A collimator of 9 kg hangs on an X-ray tube and is turned by hand, 45° each way. This ring is its bearing and holds it on.

Datum: the beam's axis and the outer face of an 8 mm steel bracket, which lies between ring and tube.

- Bracket: bore 70.16 mm. Tube behind it: recess 70.05 mm wide, 3.5 mm deep; four M6 on an 84 mm circle.
- Beam: keep 60 mm clear.
- Collimator: its collar, 120 mm bore, surrounds the ring. Its inner face is 19 mm from the bracket; a 1 mm plastic washer goes between.
- In the collar, 9 mm from the bracket, four steel screws and two spring plungers point inward with 90° cones. Their apexes lie 55 mm from the axis.
- Load: 10 N m from the overhanging weight; with the tube on top, 90 N straight off.
- No grease near patients. 200 a year.

Steel points and a collar slide on this ring without grease, so it is brass, which doesn't seize against steel. Being round throughout, it is turned, then drilled and counterbored.

The spigot is 70 mm across and 11 mm long. It passes the 8 mm bracket and enters the tube's recess by 3 mm, so ring, bracket and tube share one axis. The bore is 64 mm, wider than the beam.

The rim is 119.94 mm, which leaves 0.06 mm in the collar. Behind it the ring drops to a 104 mm neck by a 45° cone, which starts 6 mm from the bracket. At 9 mm its radius is 55 mm, just where the cones point. The screws reach behind the rim and can't let the collimator off. The plungers press on the same slope, draw it against the washer and give the drag.

With 18 mm of length the ring and its washer fill the 19 mm. Four 6.6 mm holes are counterbored 10 mm deep, so the heads stay below the washer.

The model, in build123d:

```python
"""Port ring. Its spigot passes through the bracket into the tube's recess. The collimator turns on its rim: four steel screws reach behind it, and two plungers on the cone give the drag."""

import math
from build123d import *

RIGHT = (1, 0, 0)
FRONT = (0, 0, 1)
BACK = (0, 0, -1)
ADD = Mode.ADD
CUT = Mode.SUBTRACT
CLEAR = {3: 3.4, 4: 4.5, 5: 5.5, 6: 6.6, 8: 9, 10: 11, 12: 13.5}
LEAD_IN = 0.5
PORT_PCD = 84
PORT_BORE = 64
PORT_RING_L = 18
PORT_RING_D = 120
PORT_RING_NECK = 104
PORT_CONE_Z = 6
PORT_SPIGOT = (70, 11)


def path(corners, closed=True):
    """Lines and tangent arcs through corners (x, y) or (x, y, radius)."""
    points, edges = [Vector(c[0], c[1]) for c in corners], []
    start = here = None
    for k, (corner, point) in enumerate(zip(corners, points)):
        radius = corner[2] if len(corner) > 2 else 0
        a, b = (point - points[k - 1]).normalized(), (points[(k + 1) % len(points)] - point).normalized()
        turn = math.atan2(a.cross(b).Z, a.dot(b))
        run = radius * abs(math.tan(turn / 2))
        if here is None:
            start = point - a * run
        elif (point - a * run - here).length > 1e-6:
            assert (point - a * run - here).dot(a) > 0, f"no room for the radius at {corner}"
            edges.append(Edge.make_line(here, point - a * run))
        if radius:
            edges.append(Edge.make_three_point_arc(point - a * run, point + (b - a).normalized() * (radius / math.cos(turn / 2) - radius), point + b * run))
        here = point + b * run
    return edges + ([Edge.make_line(here, start)] if closed and (here - start).length > 1e-6 else [])


def outline(corners):
    face = Face(Wire(path(corners)))
    return face if face.normal_at().Z > 0 else -face


def polar(r, angle, x=0, y=0):
    return x + r * math.cos(math.radians(angle)), y + r * math.sin(math.radians(angle))


def circle_of(pcd, count, first=0):
    return [polar(pcd / 2, first + 360 * k / count) for k in range(count)]


def on(points, z):
    return [(x, y, z) for x, y in points]


def at(point, way=FRONT, x_dir=None):
    """A place whose z points along way."""
    return Plane(point, x_dir=x_dir or (BACK if abs(way[0]) == 1 else RIGHT if way[0] == 0 else FRONT), z_dir=way).location


def turned(profile, mode=ADD, place=Location()):
    """Revolves the corners (radius, z) about the z of place."""
    revolve(place * Plane.XZ.location * outline(profile), Axis(place.position, Plane(place).z_dir), mode=mode)


def holes(points, d, depth, way=FRONT, head=None, sink=0):
    """Drills in at the points, on a face that looks along way; head: a counterbore (diameter, depth); sink: a 90 degree countersink's diameter."""
    mouth = [(head[0] / 2, 0), (head[0] / 2, -head[1]), (d / 2, -head[1])] if head else [(sink / 2, 0), (d / 2, (d - sink) / 2)] if sink else [(d / 2, 0)]
    tool = Solid.revolve(Plane.XZ * outline([(0, 0), *mouth, (d / 2, -depth), (0, -depth)]), 360, Axis.Z)
    add([at(p, way) * tool for p in points], mode=CUT)


PORT_HOLES = circle_of(PORT_PCD, 4, 45)

bore, neck, rim, spigot, length = PORT_BORE / 2, PORT_RING_NECK / 2, PORT_RING_D / 2 - 0.03, PORT_SPIGOT[0] / 2, PORT_SPIGOT[1]
with BuildPart() as part:
    turned([(bore, -length), (spigot - LEAD_IN, -length), (spigot, LEAD_IN - length), (spigot, 0), (neck, 0), (neck, PORT_CONE_Z), (rim, PORT_CONE_Z + rim - neck),
            (rim, PORT_RING_L - LEAD_IN), (rim - LEAD_IN, PORT_RING_L), (bore, PORT_RING_L)])
    holes(on(PORT_HOLES, PORT_RING_L), CLEAR[6], PORT_RING_L, head=(11, 10))

result = part.part
```
